In a motor's holding brake, a disc is pressed against a plate that doesn't move. Measure from the plate's friction face; the magnet body's pole face lies 13.7 mm behind it.
- The disc rubs between radii of 46 and 54.7 mm, with 1,296 N and 43 N m.
- Three spacers, 10 mm outside and 6.1 mm bore, stand between plate and magnet body at a radius of 60 mm, 120 degrees apart. The body has M6 threads 18 mm deep behind them.
- A splined hub of 76 mm diameter turns inside the plate and passes through it at assembly.
- The winding's circuit board begins 10.2 mm in front of the friction face, and the clipped wire ends on it 9.2 mm. Power leads run outside a radius of 71 mm.
- The brake's air gap is only 0.15 mm at its least, so the face must be flat.
- Yearly need: 4,000.

A flat steel ring does this job: S235, laser-cut, drilled, and ground on both sides for flatness. It is 136 mm outside, which covers the spacers and stays 3 mm inside the power leads. The 80 mm bore clears the hub by 2 mm all round.

The ring is 5.5 mm thick. I take each third as a beam built in at its spacers: 432 N over a 113 mm arc gives 432 × 113/12 = 4,070 N mm. At a screw hole about 14.6 mm of width is left, so the stress is 4,070/74 = 55 MPa.

That thickness leaves 3.7 mm to the wire ends and 4.7 mm to the board. An M6 cap head is 6 mm high and would hit the board, so the three holes are countersunk at 90 degrees and the heads lie flush. M6 × 35 screws then reach 15.8 mm into the magnet body. The steel is blackened against rust. The oil that follows the blackening must be washed off the friction face before assembly, or the brake can slip under its load.

The model, in FreeCAD:

```python
"""Fixed plate. z = 0 is the countersunk front face; the friction face is at z = PLATE_T, and +z points to the magnet body."""

import math
import FreeCAD as App
import Part
from FreeCAD import Vector

BRAKE_D = 136
PLATE_T = 5.5
BRAKE_SCREW_R = 60
PLATE_ANGLE = 60
PLATE_BORE = 80
CLEARANCE = {3: 3.4, 4: 4.5, 5: 5.5, 6: 6.6}


def polar(radius, angle):
    return radius * math.cos(math.radians(angle)), radius * math.sin(math.radians(angle))


def circle_of(radius, count, start=0):
    return [polar(radius, start + 360 * k / count) for k in range(count)]


PLATE_SCREWS = circle_of(BRAKE_SCREW_R, 3, PLATE_ANGLE)


def make_ring(outside, bore, length):
    return Part.makeCylinder(outside / 2, length).cut(Part.makeCylinder(bore / 2, length))


def countersunk_hole(x, y, radius, sink_radius):
    """Cutter for a 90 degree countersunk hole from the face at z = 0 up through the plate."""
    sink_depth = sink_radius - radius
    sink = Part.makeCone(sink_radius, radius, sink_depth, Vector(x, y, 0))
    hole = Part.makeCylinder(radius, PLATE_T + 1 - sink_depth, Vector(x, y, sink_depth))
    return sink.fuse(hole)


plate = make_ring(BRAKE_D, PLATE_BORE, PLATE_T)
for x, y in PLATE_SCREWS:
    plate = plate.cut(countersunk_hole(x, y, CLEARANCE[6] / 2, 2.24 * 6 / 2))

result = plate
Part.show(result)
```
